The rear of a drone's loudspeaker housing needs a cover, which also carries the amplifier.

- Datum: housing axis, at the cover's inner face.
- The housing is round, 104 mm outside. A rubber gasket lies on its rim, squeezed to 0.8 mm.
- Four 2.9 × 9.5 mm tapping screws enter the housing on a 93 mm circle, at 45° to upright.
- The amplifier board is 60 × 40 × 1.6 mm, centred, with holes at (±26, ±16) mm for the same screws. With its parts it is 8 mm deep.
- The speaker's driver ends 17.8 mm inside the datum.
- A control socket with an M8 thread and a 13 mm nut must fit below the board.
- Light rain, -20 to 50 °C; visible from behind.
- 100 a year, without a mould.

Without a mould, a cover with standing bosses is best printed. PA12 powder printing gives tough bosses that take tapping screws, and paint gives the visible side its finish.

The cover is a disc of 104 mm, 2.5 mm thick, with a 1 mm chamfer round its outer edge. Four 3.3 mm holes take the screws that squeeze the gasket.

The amplifier stands on four bosses, 7 mm across and 7.5 mm high. The screw goes 9.5 - 1.6 = 7.9 mm past the board, so the pilot hole is 8.5 mm deep. It ends 1 mm inside the disc and leaves 1.5 mm closed against rain. Higher bosses would cost room: board and bosses now take 15.5 mm of the 17.8 mm, so 2.3 mm stays free before the driver.

The socket's 8.3 mm hole lies 34 mm below the axis. The board's edge is at 20 mm, so the nut clears it by more than 6 mm.

The part in CadQuery (millimetres):

```python
"""Housing lid."""

import math
import cadquery as cq

TAPPING_PILOT = 2.3  # for 2.9 mm screws in nylon
AERIAL_HOLE = 6.3
HOUSING_D = 104
CAP_SCREW_R = 46.5
BOSS_D = 7
PAD_HOLES = (8.3, AERIAL_HOLE)
LID_T = 2.5
AMP_PITCH = (52, 32)
AMP_BOSS_H = 7.5
LID_SOCKET_Z = -34


def polar(r, angle):
    return r * math.cos(math.radians(angle)), r * math.sin(math.radians(angle))


def circle_of(r, count, start=0):
    return [polar(r, start + k * 360 / count) for k in range(count)]


def corners(x, y):
    return [(a * x, b * y) for a in (-1, 1) for b in (-1, 1)]


LID_SCREWS = circle_of(CAP_SCREW_R, 4, 45)
AMP_SCREWS = corners(AMP_PITCH[0] / 2, AMP_PITCH[1] / 2)


part = cq.Workplane("XZ").circle(HOUSING_D / 2).extrude(-LID_T).faces(">Y").edges().chamfer(1)

part = (
    part.copyWorkplane(cq.Workplane("XZ"))
    .pushPoints(AMP_SCREWS)
    .circle(BOSS_D / 2)
    .extrude(AMP_BOSS_H)
    .copyWorkplane(cq.Workplane("XZ", origin=(0, -AMP_BOSS_H, 0)))
    .pushPoints(AMP_SCREWS)
    .hole(TAPPING_PILOT, AMP_BOSS_H + 1)
)

part = (
    part.copyWorkplane(cq.Workplane("XZ"))
    .pushPoints(LID_SCREWS)
    .hole(3.3, LID_T)
    .copyWorkplane(cq.Workplane("XZ"))
    .pushPoints([(0, LID_SOCKET_Z)])
    .hole(PAD_HOLES[0], LID_T)
)

result = part
```
